- Holds a clamp for a robot's tool conduit, off the rear edge of its swinging lower arm.
- Datum: the midpoint between two M6 threads on the arm's edge, 90 mm apart along it, in machined bosses 22 mm across.
- The conduit's centre must pass 90.5 mm out from the edge, 9.5 mm along it toward the elbow and 10 mm to the arm's outer side. It runs at 6° to the edge, and nears it toward the elbow.
- Clamp: foot 74 mm across the conduit and 30 mm along it, with two M6 threads 52 mm apart across the conduit. The conduit's centre lies 40 mm above the foot, and the foot is on the outer side.
- Pull from the conduit: allow 100 N in any direction, as the arm swings at 240°/s.
- Oil mist, splashes. One per robot, 3,000 a year.

The clamp's foot must lie 40 + 10 = 50 mm to the outer side of the screws, square to the arm's edge. One bend does that: a foot on the bosses and an upright blade. It is laser-cut from 5 mm S355, bent and painted.

The foot is 116 mm long and reaches 11 mm past the screw line, so it covers both bosses. The blade starts at that full width, which stiffens the bend, and narrows to 42 mm at a height of 26 mm. From there it leans 6° with the conduit and ends 131 mm out, just beyond the clamp's 74 mm foot.

The conduit's centre lies 65 mm above the narrowing and 40 + 2.5 = 42.5 mm to the side of the plate's middle. The worst pull of 100 N is square to the line between them, on a lever of √(65² + 42.5²) = 78 mm: 100 × 78 / (42 × 5² / 6) = 45 MPa, so the plate is stiff rather than highly stressed. The bend's inner radius is 7.5 mm, one and a half times the thickness.

The part in build123d (millimetres):

```python
"""Lower conduit bracket."""

import math
from dataclasses import dataclass, replace
from build123d import *

LEAD_IN = 0.4
PITCH = {3: 0.5, 4: 0.7, 5: 0.8, 6: 1, 8: 1.25, 10: 1.5, 12: 1.75, 16: 2, 35: 1.5}
CLEARANCE = {3: 3.4, 4: 4.5, 5: 5.5, 6: 6.6, 8: 9, 10: 11, 12: 13.5, 16: 17.5}
COUNTERBORE = {3: 6, 4: 8, 5: 9.5, 6: 11, 8: 15, 10: 18, 12: 20, 16: 26}
OVER = Rot(180, 0, 0)


def sin(degrees):
    return math.sin(math.radians(degrees))


def cos(degrees):
    return math.cos(math.radians(degrees))


def tan(degrees):
    return math.tan(math.radians(degrees))


def up(z, x=0, y=0):
    """Looks along +Z; its points are (x, y)."""
    return Pos(x, y, z)


def down(z, x=0, y=0):
    """Looks along -Z; its points are (x, -y)."""
    return Pos(x, y, z) * OVER


def right(y, x=0, z=0):
    """Looks along -Y; its points are (x, z)."""
    return Plane((x, y, z), (1, 0, 0), (0, -1, 0)).location


def left(y, x=0, z=0):
    """Looks along +Y; its points are (x, -z)."""
    return right(y, x, z) * OVER


def front(x, y=0, z=0):
    """Looks along +X; its points are (y, z)."""
    return Plane((x, y, z), (0, 1, 0), (1, 0, 0)).location


def point(at, x=0, y=0, z=0):
    return [round(v, 4) for v in (at * Pos(x, y, z)).position]


def flip(corners):
    return [(x, -y, *r) for x, y, *r in corners][::-1]


def grid(xs, ys):
    return [(x, y) for x in xs for y in ys]


def outline(corners):
    """A face in XY with its corners rounded."""
    if sum(a[0] * b[1] - a[1] * b[0] for a, b in zip(corners, [*corners[1:], corners[0]])) < 0:
        corners = corners[::-1]
    spots, turns, edges = [Vector(*c[:2]) for c in corners], [], []
    for k, (corner, p) in enumerate(zip(corners, spots)):
        r = corner[2] if len(corner) > 2 else 0
        a, b = (spots[k - 1] - p).normalized(), (spots[(k + 1) % len(spots)] - p).normalized()
        half = a.get_angle(b) / 2
        turns.append((p + a * (r / tan(half)), p + (a + b).normalized() * (r / sin(half) - r), p + b * (r / tan(half))) if r else (p,))
    for turn, following in zip(turns, [*turns[1:], turns[0]]):
        if len(turn) > 1:
            edges.append(Edge.make_three_point_arc(*turn))
        if (turn[-1] - following[0]).length > 1e-6:
            edges.append(Edge.make_line(turn[-1], following[0]))
    if all(edge.geom_type == GeomType.CIRCLE for edge in edges):
        edges = [Edge.make_circle(edges[0].radius, Plane(edges[0].arc_center))]
    return Face(Wire(edges))


def pad(at, corners, height, draft=0, mode=Mode.ADD):
    """Extrudes an outline from a work plane, with draft; a negative height goes the other way."""
    if height < 0:
        at, corners = at * OVER, flip(corners)
    with BuildPart() as prism:
        extrude(outline(corners), amount=abs(height), taper=draft)
    add(at * prism.part, mode=mode)


def stepped(start, outside, inside=(), lead_in=LEAD_IN):
    """The profile of a turned piece from z = start: outside and inside are steps (diameter, up to z). Edges get a lead-in, grooves stay sharp."""
    def side(steps):
        return [(d / 2, z) for (d, end), begin in zip(steps, [start, *(z for _, z in steps)]) for z in (begin, end)]

    corners = side(outside) + side(inside or [(0, outside[-1][1])])[::-1]
    grooves = [z for a, b, c in zip(outside, outside[1:], outside[2:]) if a[0] > b[0] < c[0] for z in (a[1], b[1])]
    profile = []
    for k, corner in enumerate(corners):
        p = Vector(*corner)
        a, b = Vector(*corners[k - 1]) - p, Vector(*corners[(k + 1) % len(corners)]) - p
        if lead_in and p.X and p.Y not in grooves and b.cross(a).Z > 0 and min(a.length, b.length) > 2.2 * lead_in:
            profile += [tuple(p + way.normalized() * lead_in)[:2] for way in (a, b)]
        else:
            profile.append(corner)
    return profile


@dataclass(frozen=True, eq=False)
class Feature:
    at: Location

    def on(self, frame):
        return replace(self, at=frame * self.at)


@dataclass(frozen=True, eq=False)
class Holes(Feature):
    """Drilled holes; tapped to a depth of thread, counterbored to a depth of sink, or reamed. The metal may begin over above the plane."""
    points: list
    d: float
    depth: float
    thread: float = 0
    sink: float = 0
    head: float = 0
    reamed: bool = False
    over: float = 0
    angle: int = 140

    @property
    def tip(self):
        return self.drill / 2 * tan(90 - self.angle / 2)

    @property
    def drill(self):
        return self.d - PITCH[self.d] if self.thread else self.d

    def solids(self):
        steps = [(self.head, self.sink)] * bool(self.sink) + [(self.d, self.thread)] * bool(self.thread) + [(self.drill, self.depth)]
        profile = stepped(-self.over, steps, lead_in=0)
        profile[-2] = (0, self.depth + self.tip)
        hole = Solid.revolve(Plane.XZ * outline(profile), 360, Axis.Z)
        return [self.at * down(0, x, y) * hole for x, y in self.points]

    def threads(self):
        return [{"male": False, "d": self.d, "pitch": PITCH[self.d], "from": point(self.at, x, y), "to": point(self.at, x, y, -self.thread)} for x, y in self.points]


def tapped(at, points, d, thread, over=0):
    return Holes(at, points, d, thread + 3 * PITCH[d], thread, over=over)


@dataclass(frozen=True, eq=False)
class Bolts(Feature):
    """A screwed joint. The plane is the joint face, the heads bear grip above it, sunk by sink. All screws go in with threadlocker."""
    points: list
    d: int
    length: int
    grip: float
    sink: float = 0
    button: bool = False

    def tapped(self, through=0, over=0):
        return tapped(self.at, self.points, self.d, (through or self.length - self.grip) + 2 * PITCH[self.d], over)

    def clear(self, over=0):
        """The clamped piece's holes, drilled from the heads' side."""
        top = self.grip + self.sink
        return Holes(self.at * up(top), self.points, CLEARANCE[self.d], top + 0.5, sink=self.sink, head=COUNTERBORE[self.d], over=over)

    def clear_from_joint(self):
        return Holes(self.at * OVER, flip(self.points), CLEARANCE[self.d], self.grip + 0.5)

    def spot_faces(self):
        return Holes(self.at * up(self.grip + self.sink), self.points, COUNTERBORE[self.d], self.sink, angle=180)

    def heads(self):
        return [self.at * up(self.grip, x, y) for x, y in self.points]


def machine(*features):
    for feature in features:
        if not isinstance(feature, Holes):
            add(feature.solids(), mode=Mode.SUBTRACT)
    if holes := [solid for feature in features if isinstance(feature, Holes) for solid in feature.solids()]:
        add(holes, mode=Mode.SUBTRACT)


ARM_PARTING_Y = -136
SHEET = 5
BEND_RADIUS = 7.5
CLAMP_BOLTS = Bolts(OVER, grid((0,), (-26, 26)), 6, 20, SHEET)  # the conduit runs along X of a clamp
ARM_BRACKET_BOLTS = Bolts(up(0), grid((-45, 45), (0,)), 6, 16, SHEET)
BLADE_WIDTH, BRACKET_FOOT, BRACKET_TOE, BRACKET_LIP = 42, 116, 11, 26


@dataclass(frozen=True)
class ArmBracket:
    """An angle on the lower arm's rear edge. Its foot lies in XY with X along the edge, and its blade stands at blade_y."""
    x: float
    z: float
    slope: float
    lean: float
    clamp: float
    length: float
    blade_y: float

    @property
    def seat(self):
        return Pos(self.x, ARM_PARTING_Y, self.z) * Rot(0, self.slope - 90, 0)

    @property
    def clamp_seat(self):
        return left(self.blade_y) * Rot(0, 0, self.lean) * Pos(0, -self.clamp)

    @property
    def blade(self):
        """The blade's outline (x, z) beyond the bend."""
        half, root = BLADE_WIDTH / 2, SHEET + BEND_RADIUS

        def edge(s):
            return [(s * BRACKET_FOOT / 2, root), (s * BRACKET_FOOT / 2, BRACKET_LIP, 3), (BRACKET_LIP * tan(self.lean) + s * half / cos(self.lean), BRACKET_LIP, 4),
                    (self.length * sin(self.lean) + s * half * cos(self.lean), self.length * cos(self.lean) - s * half * sin(self.lean), 4)]

        return edge(1) + edge(-1)[::-1]


LOWER_BRACKET = ArmBracket(-123, 201, -7, 6, 91, 131, -50)


def through(thickness, places, d):
    return tapped(up(thickness), [point(at)[:2] for at in places], d, thickness + 2.5 * PITCH[d])


bracket = LOWER_BRACKET

inner, outer, root = bracket.blade_y, bracket.blade_y - SHEET, SHEET + BEND_RADIUS
with BuildPart() as part:
    pad(front(-BRACKET_FOOT / 2), [(BRACKET_TOE, 0), (BRACKET_TOE, SHEET), (inner, SHEET, BEND_RADIUS), (inner, root), (outer, root), (outer, 0, root)], BRACKET_FOOT)
    pad(right(inner), bracket.blade, SHEET)
    machine(ARM_BRACKET_BOLTS.clear(), CLAMP_BOLTS.clear().on(bracket.clamp_seat))

result = part.part
```
